A sorting grapple's jaw is a grid of ribs hung from a cross tube. One member has to join the ribs to the tube and to the levers that move the jaw.

- Datum: the tube's centre and the jaw's middle. The tube is 100 mm in diameter.
- The jaw's side plates have inner faces at ±360 mm.
- Behind: levers and lugs at 50 to 70, 170 to 190 and 275 to 300 mm on each side, meeting this part from 30 to 66 mm above the tube's centre.
- In front: ribs at 0 (15 mm thick), ±91, ±182 and ±273 mm (10 mm thick), with their tops at 66 mm.
- It shares the jaw torque with the tube, 18.6 kNm, or about twice that if one jaw jams. Rubble scours it.
- The tool is parked in the rain with this part upright. No water may stand behind it.
- 240 a year.

A flat bar standing upright against the tube meets everything: ribs in front, levers behind, side plates at its ends. It is 720 x 70 x 15 mm. Its top is level with the ribs, and its lower edge lies 4 mm below the tube's centre, so it touches the tube along a line and can be welded there.

That leaves a valley between bar and tube, which the levers and lugs divide into closed bays. Eight 22 mm holes drain them, at 28, 136, 228 and 330 mm on each side of the middle. Every bay has one, the middle bay two, and none is covered by a rib. They sit at mid-height, and the seam fills the valley's root up to their lower edge.

Wear steel of 450 HB stands up to the rubble. It is hard to drill, so the holes are laser cut with the outline. The bar is preheated for welding.

CAD program (build123d, mm):

```python
"""Root bar. Holes drain the valley between it and the torque tube; the seam fills the valley's root up to their lower edge.
X runs across the jaw, Y up and Z to the front; the origin is the middle of the back face, 50 mm in front of the tube's centre and 31 mm above it."""

from build123d import *

JAW_W = 750
JAW_SIDE_T = 15
JAW_INSIDE = JAW_W - 2 * JAW_SIDE_T
ROOT_T = 15
ROOT_H = 70
ROOT_DRAINS, ROOT_DRAIN_D = (28, 136, 228, 330), 22     # to each side, in every bay between cranks, lugs and side plates

with BuildPart() as bar:
    with BuildSketch():
        Rectangle(JAW_INSIDE, ROOT_H)
        with Locations(*[(side * x, 0) for side in (-1, 1) for x in ROOT_DRAINS]):
            Circle(ROOT_DRAIN_D / 2, mode=Mode.SUBTRACT)
    extrude(amount=ROOT_T)

result = bar.part
```
